- Retains the end cap of a small air cylinder against 35 N; removable with pliers
- Datum: the cylinder's end face, depths inward; nothing may stand out of it
- Groove: 8.85 mm across, from depth 0.70 to 1.35, entered through an 8.5 mm mouth
- Cap rim: 8.4 mm across, top at depth 1.0, with a 45° bevel of 0.33 mm that pushes outward on whatever holds it
- The cap can be pushed 0.2 mm deeper while its clip goes in or out
- Some caps have a boss, 5.6 mm across, and a key, 2.4 mm wide, running outward from it across the groove; both reach the end face
- Clean, dry air, −10 to 60 °C
- 20,000 a year

Between the bevel and the groove's outer wall there is room for a round wire of 0.5 mm, and a round wire seats on a bevel at any small tilt. Bent from 301 spring wire, it needs no press tool and no plating.

The ring fills the groove's 8.85 mm. Only 0.175 mm of the wire lies behind the mouth, but the bevel presses it outward, so the load holds it in. Its arc of 260 degrees spreads 35 N over 19 mm, under 2 N per millimetre.

The gap of 100 degrees straddles the key. Both ends are turned inward and up at 45 degrees, on a 0.9 mm radius with a short straight tip, so pliers can squeeze them together. They stay clear of the boss and about 0.1 mm below the end face. The cap must be pushed in while the clip is fitted or removed: where the clip holds it, the bevel and the groove's lip are only 0.48 mm apart, too little for the wire; 0.2 mm deeper, they are 0.62 mm apart.

CAD program (FreeCAD, mm):

```python
"""Clip. z = 0 is the middle of the seated ring's wire, 0.95 mm below the cylinder's end face; +Z points out of the cylinder."""

import math

import FreeCAD as App
import Part
from FreeCAD import Vector

CLIP_GROOVE_D = 8.85
CLIP_WIRE, CLIP_ARC, CLIP_EAR_R, CLIP_EAR_ANGLE, CLIP_EAR_L, CLIP_EAR_TILT = 0.5, 260, 0.9, 60, 0.5, 45
CLIP_R = (CLIP_GROOVE_D - CLIP_WIRE) / 2


def clip_path():
    """An open ring about Z with its gap toward +X; both ends are turned in and up, clear of the cap, for pliers."""
    ears = []
    for at, way in ((180 - CLIP_ARC / 2, -1), (180 + CLIP_ARC / 2, 1)):
        a = math.radians(at)
        radial = Vector(math.cos(a), math.sin(a), 0)
        tangent = Vector(-math.sin(a), math.cos(a), 0)
        start, onward = radial * CLIP_R, tangent * way
        inward = App.Rotation(tangent, CLIP_EAR_TILT).multVec(radial * -1)
        bend = start + inward * CLIP_EAR_R
        turn = onward.cross(inward)
        middle = bend - App.Rotation(turn, CLIP_EAR_ANGLE / 2).multVec(inward * CLIP_EAR_R)
        end = bend - App.Rotation(turn, CLIP_EAR_ANGLE).multVec(inward * CLIP_EAR_R)
        tip = end + App.Rotation(turn, CLIP_EAR_ANGLE).multVec(onward) * CLIP_EAR_L
        ears.append((start, middle, end, tip))

    (start0, middle0, end0, tip0), (start1, middle1, end1, tip1) = ears
    return Part.Wire([
        Part.LineSegment(tip0, end0).toShape(),
        Part.Arc(end0, middle0, start0).toShape(),
        Part.Arc(start0, Vector(-CLIP_R, 0, 0), start1).toShape(),
        Part.Arc(start1, middle1, end1).toShape(),
        Part.LineSegment(end1, tip1).toShape(),
    ])


path = clip_path()
first = path.Edges[0]
profile = Part.Wire(Part.makeCircle(CLIP_WIRE / 2, first.valueAt(first.FirstParameter), first.tangentAt(first.FirstParameter)))
clip = path.makePipeShell([profile], True, False)

result = clip
Part.show(result)
```
